A sprung pull pin locks the raised footplate of a leg press. This part holds the pin's body and guides the pin.

The pin unit is bought. It has an M16 × 1.5 body thread, 14 mm long. The pin is Ø10, with a Ø13 collar whose far face lies 33 mm below the thread's outer end when the pin is out. The pull is 16 mm.

The part is welded square on the outside of a 3 mm steel bracket, around a 10.5 mm hole for the pin. The bracket is 40 mm wide. Behind it the pin passes through the footplate's locking plate and into a tube wall.

A hard push puts 5.5 kN across the pin. About half comes back through the bracket and this part together. The thread must survive welding and painting. One per machine, 1,500 a year.

The pin unit sets the inside. From the outer end there is an M16 × 1.5 thread, 18 mm deep, then a 14.5 mm bore down to 34 mm. That gives the Ø13 collar its full travel with 1 mm to spare.

A 6 mm floor closes the bore, with a 10.5 mm hole in line with the bracket's. It guides the pin close to the load and backs up the thin bracket. Together they offer 9 mm of bearing length: 2,750 N / (10 × 9) = 31 MPa.

The boss is 40 mm long and cut from Ø25 S235 bar, which welds well and leaves 4.5 mm of wall outside the thread. It is drilled and tapped, and the thread is masked for powder coating. The weld runs round the floor end, 22 mm from the nearest thread.

The model, in CadQuery:

```python
"""Latch boss."""

import cadquery as cq

PIPE = 25
PLUNGER_HOLE = 10.5
PLUNGER_THREAD = 14
PULL_STROKE, PLUNGER_BORE, BOSS_FLOOR = 16, 14.5, 6
LATCH_BOSS_L = PLUNGER_THREAD + PULL_STROKE + 4 + BOSS_FLOOR

length = LATCH_BOSS_L

boss = (
    cq.Workplane("XY")
    .circle(PIPE / 2)
    .circle(PLUNGER_HOLE / 2)
    .extrude(-length)
    .faces(">Z")
    .workplane()
    .hole(PLUNGER_BORE, length - BOSS_FLOOR)
    .faces(">Z")
    .workplane()
    .hole(2 * 8, PLUNGER_THREAD + 4)  # M16 x 1.5
)

result = boss
```
